- The wearer's thigh rests in this part, which couples it to the leg of an exoskeleton.
- Origin: the thigh's centre. 0° points outward to the frame, 90° forward.
- Thigh: about 154 mm across, with 6 mm of foam between it and this part.
- A metal arm ends in a flat bar, 28 high and 10 thick. Its face lies 98 from the centre, square to the 298° direction, and has two M4 clearance holes 20 apart at mid height.
- A strap, 25 wide and 1 thick, closes round the front and must stay in place when open.
- Force: up to 190 N, level, between thigh and arm.
- The frame's bar stands 120 outward of the centre.
- The same part serves both legs, turned over.
- Sweat, indoor use; 40 a year.

Thigh and foam make 166 mm, so the shell has that inside and 172 outside. It covers 180° behind the leg, from 185° to 365°, and leaves the front open to step in. It is 70 high and 3 thick, with 16 mm corner radii so that no corner presses into the muscle.

Printed PA12 lets shell, mount and strap guides be one piece. The mount is a flat pad, 40 wide and 38 high, that rises 12 mm from the shell to meet the arm. That height holds two M4 threaded inserts in holes 9 deep and still leaves room for the strap beneath them.

The strap runs outside the shell in a channel 26.4 high and 1.7 deep. It passes under the mount and under two small keepers, one of them near the inner end, so it cannot drop off when unbuckled.

Everything is symmetrical about mid height, so one print fits either leg.

CAD program (build123d, mm):

```python
"""Thigh cuff."""

import math
from dataclasses import dataclass
from build123d import *

PITCH = {2: 0.4, 2.5: 0.45, 3: 0.5, 4: 0.7, 5: 0.8, 6: 1, 8: 1.25}
LEAD_IN = 0.4
DRILL_POINT = 140
REAM_STOCK = 0.2
LINK_W = 26
WEB_W = 25
WEB_T = 1
SHELL_T = 3
THIGH_CUFF_AT = (-133, -4, -238)
THIGH_CUFF_R = 86
THIGH_CUFF_H = 70
THIGH_CUFF_ARC = (185, 365)
MOUNT_H = 38
MOUNT_RISE = 12
CUFF_ARM_T = 10
CUFF_ARM_R = 20
CUFF_ARM_BACK = -44
CUFF_ARM_SCREW = 10
UP = (Align.CENTER, Align.CENTER, Align.MIN)


def polar(r, angle):
    return Vector(r * math.cos(math.radians(angle)), r * math.sin(math.radians(angle)))


@dataclass
class Bore:
    """A hole from a point on a face, along a way into the piece. kind: drill, tap, ream, or seat (bored, with a flat floor)."""

    kind: str
    d: float
    at: tuple
    way: Vector
    depth: float
    blind: bool = False
    sunk: tuple = (0, 0)  # counterbore: diameter, depth
    cone: float = 0  # countersink: diameter
    point: float = DRILL_POINT

    @property
    def core(self):
        return round(self.d, 1) - {"tap": PITCH.get(self.d), "ream": REAM_STOCK}.get(self.kind, 0)

    @property
    def drilled(self):
        return self.depth + (0 if not self.blind else {"tap": 3 * PITCH.get(self.d, 0), "ream": 1}.get(self.kind, 0))

    @property
    def mouth(self):
        return self.cone or (self.d + 2 * LEAD_IN if self.kind in ("ream", "seat") else 0)


def bore(*groups):
    """Cuts the holes into the piece that is being built."""
    for h in (h for group in groups for h in group):
        with Locations(Plane(h.at, z_dir=h.way)):
            Cylinder(h.d / 2, h.depth, align=UP, mode=Mode.SUBTRACT)
            if h.sunk[0]:
                Cylinder(h.sunk[0] / 2, h.sunk[1], align=UP, mode=Mode.SUBTRACT)
            if h.mouth:
                Cone(h.mouth / 2, h.d / 2, (h.mouth - h.d) / 2, align=UP, mode=Mode.SUBTRACT)
            if h.blind and h.kind != "seat":
                Cylinder(h.core / 2, h.drilled, align=UP, mode=Mode.SUBTRACT)
                with Locations((0, 0, h.drilled)):
                    Cone(h.core / 2, 0, h.core / 2 / math.tan(math.radians(h.point / 2)), align=UP, mode=Mode.SUBTRACT)


@dataclass
class Band:
    """A strip in the x-y plane: from a point on its underside and a heading, through straights (a length) and bends (inner radius, angle to the left)."""

    start: tuple
    heading: float
    runs: list
    thick: float

    def walk(self):
        """Point and heading of the underside after each run, with the centre of each bend."""
        p, a = Vector(self.start), self.heading
        for run in self.runs:
            if isinstance(run, tuple):
                centre = p + polar(run[0] + self.thick if run[1] > 0 else -run[0], a + 90)
                p, a = centre + (p - centre).rotate(Axis.Z, run[1]), a + run[1]
                yield p, a, centre
            else:
                p = p + polar(run, a)
                yield p, a, None

    def face(self):
        with BuildSketch() as section:
            with BuildLine():
                p, a = Vector(self.start), self.heading
                Line(p, p + polar(self.thick, a + 90))
                for q, b, centre in self.walk():
                    for t in (0, self.thick):
                        first, last = p + polar(t, a + 90), q + polar(t, b + 90)
                        if centre is None:
                            Line(first, last)
                        else:
                            ThreePointArc(first, centre + (first - centre).rotate(Axis.Z, (b - a) / 2), last)
                    p, a = q, b
                Line(p, p + polar(self.thick, a + 90))
            make_face()
        return section.sketch


def arc_band(outer, thick, arc):
    return Band(tuple(polar(outer, arc[0])), arc[0] + 90, [(outer - thick, arc[1] - arc[0])], thick)


def cuff_arm_bend():
    """The bend that lays the cuff's arm on the flat of the thigh cuff, and the straight from there to the flat's middle."""
    reach = Vector(THIGH_CUFF_AT[:2]) - Vector(-LINK_W / 2 - CUFF_ARM_T - CUFF_ARM_R, CUFF_ARM_BACK)
    offset = THIGH_CUFF_R + MOUNT_RISE - CUFF_ARM_R
    return 270 - math.degrees(math.atan2(reach.Y, reach.X) + math.asin(offset / reach.length)), math.sqrt(reach.length**2 - offset**2)


ARM_BEND, ARM_REACH = cuff_arm_bend()
MOUNT_ANGLE = 360 - ARM_BEND


def cuff_shell(radius, height, arc):
    """A curved shell with round corners, and two keepers for the strap, one of them near its inner end."""
    with BuildPart() as shell:
        extrude(arc_band(radius, SHELL_T, arc).face(), amount=height / 2, both=True)
        fillet([e for e in shell.edges().filter_by(GeomType.LINE) if abs(e.length - SHELL_T) < 0.01], 16)
        for angle in (arc[0] + 18, arc[1] - 50):
            extrude(arc_band(radius + 3.6, 5, (angle - 3, angle + 3)).face(), amount=MOUNT_H / 2 - 2, both=True)
    return shell.part


def cut_strap_way(radius, arc, high=WEB_T + 0.7):
    extrude(arc_band(radius + high, high, arc).face(), amount=WEB_W / 2 + 0.7, both=True, mode=Mode.SUBTRACT)


THIGH_INSERTS = [Bore("drill", 5, tuple(polar(THIGH_CUFF_R + MOUNT_RISE, MOUNT_ANGLE) + polar(s * CUFF_ARM_SCREW, MOUNT_ANGLE + 90)), -polar(1, MOUNT_ANGLE), 9) for s in (1, -1)]

with BuildPart() as cuff:
    add(cuff_shell(THIGH_CUFF_R, THIGH_CUFF_H, THIGH_CUFF_ARC))
    with BuildSketch():
        with Locations(Rot(0, 0, MOUNT_ANGLE) * Pos(THIGH_CUFF_R + MOUNT_RISE, 0)):
            Rectangle(2 * MOUNT_RISE, 4 * CUFF_ARM_SCREW, align=(Align.MAX, Align.CENTER))
        Circle(THIGH_CUFF_R - 1, mode=Mode.SUBTRACT)
    extrude(amount=MOUNT_H / 2, both=True)
    cut_strap_way(THIGH_CUFF_R, THIGH_CUFF_ARC)
    bore(THIGH_INSERTS)

result = cuff.part
```
